Two upright sides face each other along the 1,275 mm straight of a washdown conveyor and carry its belt supports, return rollers and guide rails. Sizes are in mm, from one end of the straight and down from the belt's sliding level.

- Neighbouring sections meet both ends: M8 bolts 24 and 1,251 along, 25 and 165 down.
- Cross bars: M8 bolts 97.5, 637.5 and 1,177.5 along, 25 and 60 down.
- Lift-off guide rails rest at belt level, with pockets 3.2 wide and 26 high above the cross bars. A rail may be pushed outward with 200 N, 45 up, at one pocket.
- Roller shafts, 20 in diameter with 14 necks at the sides, lie 367.5 and 907.5 along, 155 down. They must lift out by hand.
- The returning belt runs 110 to 123 down, its edge 22.6 inside the side's outer face.
- Up to 19 kg of packs stands on the pair, 15 kg on each metre.
- Hoses must reach the inside.
- Yearly need: 120.

A long side that is hosed daily should be light, stiff and open. I use 2.7 mm stainless 304, laser-cut, brushed on its edges and bent.

Flat sheet this thin would bow sideways. A 90° vee raises the second moment for sideways bending from about 300 to about 6,500 mm⁴. It points inward and still leaves over 6 mm to the returning belt's edge. Unlike a box section, it encloses no water.

Four groups of four slots, each 150 x 11 mm, let the hose reach the inside. They sit between the cross bars and end above the vee.

The roller shafts need no tools. Each 20 mm shaft passes through the 23 mm top of a keyhole, then its neck drops 16 mm into a 14.4 mm seat. Two more keyholes higher up are spare.

Three tabs, 70 x 25 mm, hold the rail sideways. A push of 200 N gives 200 × 45 / (70 × 2.7² / 6) = 106 MPa, about half of the steel's yield strength.

The pattern is symmetrical about its middle, so one part serves both sides.

The part in build123d (millimetres):

```python
"""Infeed side."""

import math
from build123d import *

CURVE_LEAD = 105  # stations count along the belt from the start of the next section's curve, which lies this far past the joint
INFEED_LEN = 1275
TAIL_JOINT = -CURVE_LEAD - INFEED_LEN
INFEED_MID = TAIL_JOINT + INFEED_LEN / 2
SEAM = 0.5  # each section ends this far short of a joint
SHEET_T, SHEET_BEND_R = 2.7, 3
EDGE_BREAK = 0.3  # brushed onto the cut edges, as the side is too long to tumble
SIDE_DEPTH = 185
BEAD = 15
INFEED_BEAD_Z = -105
DRIP_LIP = 11
PORT_LEN, PORT_H, PORT_PITCH, PORT_COUNT, PORT_Z = 150, 11, 17.5, 4, -45  # one group of wash slots
INFEED_BAY = 270
INFEED_PORTS = [INFEED_MID + k * INFEED_BAY for k in (-1.5, -0.5, 0.5, 1.5)]
KEYHOLE_D = 23
KEYHOLE_SEAT_D = 14.4
KEYHOLE_RISE = 16
SPARE_KEYHOLE_Z = -60
TAB_W, TAB_H, TAB_R = 70, 25, 4  # they hold the straight rails, at 105 MPa under a push of 200 N
SPACER_ZS = (-25, -60)
INFEED_SPACERS = [INFEED_MID + k * INFEED_BAY for k in (-2, 0, 2)]
NECK_D = 14  # necks of the roller shafts, which sit in the keyholes
ROLLER_Z = -155
KEYHOLE_Z = ROLLER_Z + (KEYHOLE_SEAT_D - NECK_D) / 2
INFEED_ROLLERS = [INFEED_MID + k * INFEED_BAY for k in (-1, 1)]
SPLICE_PITCH = 48
SPLICE_ZS = (SPACER_ZS[0], -165)
SPLICE_HOLES = [(s * SPLICE_PITCH / 2, z) for s in (-1, 1) for z in SPLICE_ZS]
HEX = {4: (7, 2.8, 3.2, 4.5, 3.3), 8: (13, 5.3, 6.8, 9, 6.8), 10: (16, 6.4, 8.4, 11, 8.5)}
M8_HOLE = HEX[8][3]


def elevation(x=0, y=0):
    """The side view, for a piece whose origin is at station x; it extrudes toward -y."""
    return Plane(origin=(-x, y, 0), x_dir=(1, 0, 0), z_dir=(0, -1, 0))


def folded(points, thickness, radius):
    """The section of a sheet folded at the given points of its middle line."""
    with BuildSketch(mode=Mode.PRIVATE) as section:
        with BuildLine():
            FilletPolyline(*points, radius=radius + thickness / 2)
        trace(line_width=thickness)
    return section.sketch


def cut_edges(sheet):
    """The cut edges on both faces of a sheet piece, less those of the holes that bolts cover."""
    faces_at = {}
    for face in sheet.faces():
        for edge in face.edges():
            faces_at.setdefault(edge, []).append(face)
    skins, edges = list(sheet.faces().sort_by(SortBy.AREA)[-2:]), []
    for skin in skins:
        for edge in skin.wires().filter_by(lambda rim: not math.isclose(rim.length, math.pi * M8_HOLE, abs_tol=0.1)).edges():
            beyond = next(face for face in faces_at[edge] if face != skin)
            if beyond.normal_at(edge @ 0.5).get_angle(skin.normal_at(edge @ 0.5)) > 45:
                edges.append(edge)
            elif beyond not in skins:  # the sheet runs on round a bend
                skins.append(beyond)
    return edges


def brushed(sheet, edge_break):
    """A sheet piece with its cut edges broken; with no break, it is the piece as the laser cuts it."""
    with BuildPart(mode=Mode.PRIVATE) as piece:
        add(sheet)
        if edge_break:
            chamfer(cut_edges(piece.part), edge_break)
    return piece.part


def keyhole():
    with BuildSketch(mode=Mode.PRIVATE) as hole:
        with Locations((0, KEYHOLE_RISE / 2)):
            SlotCenterToCenter(KEYHOLE_RISE, KEYHOLE_SEAT_D, rotation=90)
        with Locations((0, KEYHOLE_RISE)):
            Circle(KEYHOLE_D / 2)
    return hole.sketch


def wash_port():
    with BuildSketch(mode=Mode.PRIVATE) as slots:
        with GridLocations(0, PORT_PITCH, 1, PORT_COUNT):
            SlotOverall(PORT_LEN, PORT_H)
    return slots.sketch


def straight_side(start, end, depth, spacers, tab_xs, ports=(), keyholes=(), joints=(), bead_z=None, lip=False):
    """A near side from station start to end; its origin is on the top edge of the outer face, at start."""
    mid = SHEET_T / 2
    line = [(mid, TAB_H)]
    if bead_z:
        line += [(mid, bead_z + BEAD), (mid + BEAD, bead_z), (mid, bead_z - BEAD)]
    line += [(mid, DRIP_LIP - depth), (mid - DRIP_LIP, -depth)] if lip else [(mid, -depth)]
    first, last = start + SEAM * (start in joints), end - SEAM * (end in joints)
    with BuildPart(mode=Mode.PRIVATE) as side:
        extrude(Plane.YZ.offset(first - start) * folded(line, SHEET_T, SHEET_BEND_R), last - first, dir=(1, 0, 0))
        with BuildSketch(elevation(start)):  # down to the deck between the tabs
            with Locations((start, 0)):
                Rectangle(end - start, TAB_H, align=Align.MIN)
            with Locations([(x, 0) for x in tab_xs]):
                RectangleRounded(TAB_W, 2 * TAB_H, TAB_R, mode=Mode.SUBTRACT)
        extrude(amount=2 * SHEET_T, both=True, mode=Mode.SUBTRACT)
        with BuildSketch(elevation(start)):
            with Locations([(x, z) for x in spacers for z in SPACER_ZS]):
                Circle(M8_HOLE / 2)
            with Locations([(j + x, z) for j in joints for x, z in SPLICE_HOLES if start < j + x < end]):
                Circle(M8_HOLE / 2)
            for x in ports:
                with Locations((x, PORT_Z)):
                    add(wash_port())
            for place in keyholes:
                with Locations(place):
                    add(keyhole())
        extrude(amount=-SHEET_T, mode=Mode.SUBTRACT)
    return side.part


edge_break = EDGE_BREAK

keyholes = [(x, z) for x in INFEED_ROLLERS for z in (SPARE_KEYHOLE_Z, KEYHOLE_Z)]
joints = (TAIL_JOINT, -CURVE_LEAD)

result = brushed(straight_side(*joints, SIDE_DEPTH, INFEED_SPACERS, INFEED_SPACERS, INFEED_PORTS, keyholes, joints, INFEED_BEAD_Z), edge_break)
```
